This piece joins a robot's turning camera arm to its hollow pan shaft and keeps rain out of the bearings below; 100 a year. With heights from the roof, the shaft is 18 mm across, ends at 58, has a 9 mm bore for two leads and a flat facing sideways at 53 for an M4 set screw. A slit rubber grommet, pressed into a 9 mm hole above the shaft, seals round the leads, and a locking patch seals the set screw's thread. The fixed housing has a shoulder at 41 and above it a 38 mm spigot up to 47, with an O-ring at 44 that stands out to 38.6. The arm is a 5 mm plate, 16 mm behind the axis, with its lower edge at 53 and two M3 holes at 61.5, 12 apart. A 150 N sideways push acts 90 mm above those screws, and users must see which way the head faces.

Nearly every surface is round about the shaft, so it is turned from 6061, milled for the arm and round the lug, and anodised.

A skirt reaches over the spigot to 41.5, half a millimetre above the shoulder. Its 38.2 bore squeezes the O-ring by 0.2 mm a side, enough to seal without much drag. Above it an 18 mm socket takes the shaft up to 58, with the M4 thread through a 10 mm wall.

The top 12 mm is solid but for the 9 mm lead hole, and holds the two M3 threads, 7 deep. A flat is milled 16 mm behind the axis down to 53, which leaves a step under the arm. The push makes 13.5 N m there, 1.1 kN across each screw if the step gives no help. The step bears up the side that is pressed down, but the arm's rounded corners end its straight edge right under the screws, so the far screw still takes 1.1 kN. An M3 of class 8.8 shears at about 2.1 kN, so it holds, and the step is worth having for the screw that it spares.

A 6 mm lug on the skirt shows the heading, by eye or by touch. It stands out to the front, opposite the arm, because that is where the camera looks: with the lug at one side, whoever took it for a pointer would be 90 degrees out.

The model, in CadQuery:

```python
"""Pan cap."""

import cadquery as cq

BARREL_TOP = 41
CAP_SKIRT_D, CAP_SKIRT_TOP, CAP_D, CAP_TOP, CAP_FLAT = 42, 49, 38, 70, 16
INDEX_W, INDEX_REACH, INDEX_R = 6, 28, 4  # the lug on the cap that shows where the head points
SPIGOT_D = 38
SPIGOT_TOP = 47
SPINDLE_BORE = 9
SPINDLE_TOP = 58
SPINDLE_HEAD = 18
CAP_SCREW_Z = 53
ARM_THREAD = 7
ARM_BOTTOM = 53
ARM_SCREW_Z = 61.5
ARM_SCREWS = 12
COARSE = {2.5: 0.45, 3: 0.5, 4: 0.7, 5: 0.8, 6: 1, 8: 1.25, 10: 1.5, 14: 2}
LEAD_IN = 0.5
SIDES = (-1, 1)


def tapped(d, depth):
    """A blind tapped hole along +y from y = 0, drilled three pitches deeper."""
    core, floor = d - COARSE[d], depth + 3 * COARSE[d]
    return (
        cq.Workplane("XY")
        .polyline([(0, 0), (d / 2, 0), (d / 2, depth), (core / 2, depth), (core / 2, floor), (0, floor + 0.3 * core)])
        .close()
        .revolve(360, (0, 0), (0, 1))
    )


ARM_HOLES = [(s * ARM_SCREWS / 2, ARM_SCREW_Z) for s in SIDES]
CAP_RIM = BARREL_TOP + 0.5

ceiling = SPIGOT_TOP + 0.5
socket_r = (SPIGOT_D + 0.2) / 2
blank = (
    cq.Workplane("XZ")
    .polyline([
        (socket_r, CAP_RIM + LEAD_IN),
        (socket_r + LEAD_IN, CAP_RIM),
        (INDEX_REACH, CAP_RIM),
        (INDEX_REACH, CAP_SKIRT_TOP),
        (CAP_D / 2, CAP_SKIRT_TOP),
        (CAP_D / 2, CAP_TOP - 1),
        (CAP_D / 2 - 1, CAP_TOP),
        (SPINDLE_BORE / 2 + 1, CAP_TOP),
        (SPINDLE_BORE / 2, CAP_TOP - 1),
        (SPINDLE_BORE / 2, SPINDLE_TOP),
        (SPINDLE_HEAD / 2, SPINDLE_TOP),
        (SPINDLE_HEAD / 2, ceiling + LEAD_IN),
        (SPINDLE_HEAD / 2 + LEAD_IN, ceiling),
        (socket_r, ceiling),
    ])
    .close()
    .revolve(360, (0, 0), (0, 1))
)

# the skirt and its lug
outline = (
    cq.Workplane("XY", origin=(0, 0, CAP_RIM))
    .circle(CAP_SKIRT_D / 2)
    .extrude(CAP_TOP)
    .union(
        cq.Workplane("XY", origin=(0, 0, CAP_RIM))
        .center(0, INDEX_REACH)
        .rect(INDEX_W, 2 * INDEX_REACH)
        .extrude(CAP_TOP)
    )
    .edges("|Z")
    .edges(">>Y[-2]")
    .fillet(INDEX_R)
)
cap = blank.intersect(outline)

# the arm sits on this flat and its step
cap = cap.cut(
    cq.Workplane("XY")
    .box(CAP_D, CAP_D, CAP_D, centered=(True, False, False))
    .translate((0, -CAP_FLAT - CAP_D, ARM_BOTTOM))
)
for x, z in ARM_HOLES:
    cap = cap.cut(tapped(3, ARM_THREAD).translate((x, -CAP_FLAT, z)))
cap = cap.cut(cq.Workplane("YZ", origin=(0, 0, CAP_SCREW_Z)).circle(4 / 2).extrude(CAP_D))

result = cap
```
